- Turns a jet of water into the drive for a pool cleaner's steering gears.
- Datum: the shaft's axis, and the underside of the deck that closes the chamber; depths count down from it.
- Chamber: radius 15.3 mm; its floor is 7.3 mm down at the highest point.
- Outlet: one window in that floor, 12 × 10 mm, from 2 to 14 mm from the axis.
- Jet: a nozzle 2.8 mm wide, from 0 to 4.6 mm down, its centre 12.9 mm from the axis. At 0.2 bar the water comes at 6.3 m/s, 0.06 litres a second.
- Shaft: a 3 mm stainless pin that turns with the wheel and ends 6.1 mm down.
- Bearing: its end face is 2.25 mm down; the boss round it is 8.9 mm across and ends 2.05 mm down.
- Needed: about 5 mN m at stall; some 1,500 rpm at work.
- Strained, chlorinated water. 30,000 wheels a year.

The jet runs between 11.5 and 14.3 mm from the axis, so the paddles reach from 6 to 14.6 mm and take its full width. That leaves about 0.7 mm to the chamber wall, and at 6 mm they pass the bearing's boss by 1.5 mm. They are 5.7 mm tall and end 0.4 mm under the deck. At stall the jet gives 0.061 × 6.3 × 0.0129 = 5 mN m.

Twelve straight paddles, 1 mm thick at the top, stand on a plate 1.1 mm thick. The plate is closed and only 25.2 mm across, so the water leaves past its edge, down to the window in the floor.

The hub is pressed on the pin with 0.08 mm of interference and needs no key at this torque. It is 3.7 mm tall and stops 0.15 mm short of the bearing.

Acetal keeps its size in water and holds the press fit. All paddles face one way, so the wheel lies wholly in one mould half, with a pin gate on the hub's back.

CAD program (CadQuery, mm):

```python
"""Water wheel. The origin lies on the shaft's axis at the wheel's underside, 6.1 mm below the deck's underside, and Z runs up toward the deck.

The constants that end in _Z are heights from a level 24.6 mm below the deck's underside.
"""

import math
import cadquery as cq

DRAFT = 0.6  # degrees, on the deep faces of the mouldings
BOSS_D = 6.4
PIN_D = 3
PRESS = 0.08  # interference of the hub on its pin
DECK_Z, DECK_T = 24.6, 2  # the deck that closes the chamber: its underside and its thickness
END_PLAY = 0.15
GEAR_Z = DECK_Z + DECK_T + 0.3
PADDLES = 12
PADDLE_R = 14.6
TURBINE_Z = 18.5
WHEEL_BUSH_L = 3.4
WHEEL_FLANGE_T = 1
WHEEL_BUSH_Z = GEAR_Z - END_PLAY - WHEEL_FLANGE_T


def taper(length):
    """What a face of that length leans by its draft."""
    return abs(length) * math.tan(math.radians(DRAFT))


def block(length, width, tip, root, corner=1):
    """A drafted pad or pocket: length by width at the height tip, and larger toward root."""
    s = taper(root - tip)
    tip_end = cq.Sketch().rect(length, width).vertices().fillet(corner).reset()
    root_end = cq.Sketch().rect(length + 2 * s, width + 2 * s).vertices().fillet(corner + s).reset()
    return (
        cq.Workplane("XY")
        .placeSketch(
            root_end.moved(cq.Location(cq.Vector(0, 0, root))),
            tip_end.moved(cq.Location(cq.Vector(0, 0, tip))),
        )
        .loft(ruled=True)
    )


TURBINE_T, TURBINE_H, PADDLE_H = 1.1, WHEEL_BUSH_Z - WHEEL_BUSH_L - END_PLAY - TURBINE_Z, DECK_Z - 0.4 - TURBINE_Z  # the water wheel's plate, hub and paddles

paddle = block(PADDLE_R - 6, 1, PADDLE_H, 0, 0.3).val()
paddles = (
    cq.Workplane("XY")
    .polarArray(PADDLE_R / 2 + 3, 0, 360, PADDLES)
    .eachpoint(lambda loc: paddle.moved(loc))
)
hub = cq.Workplane("XY").circle(BOSS_D / 2 + taper(TURBINE_H)).extrude(TURBINE_H, taper=DRAFT)
pin_hole = cq.Workplane("XY").circle((PIN_D - PRESS) / 2).extrude(TURBINE_H)

wheel = (
    cq.Workplane("XY")
    .circle(PADDLE_R - 2)
    .extrude(TURBINE_T)
    .union(hub)
    .union(paddles)
    .cut(pin_hole)
)

result = wheel
```
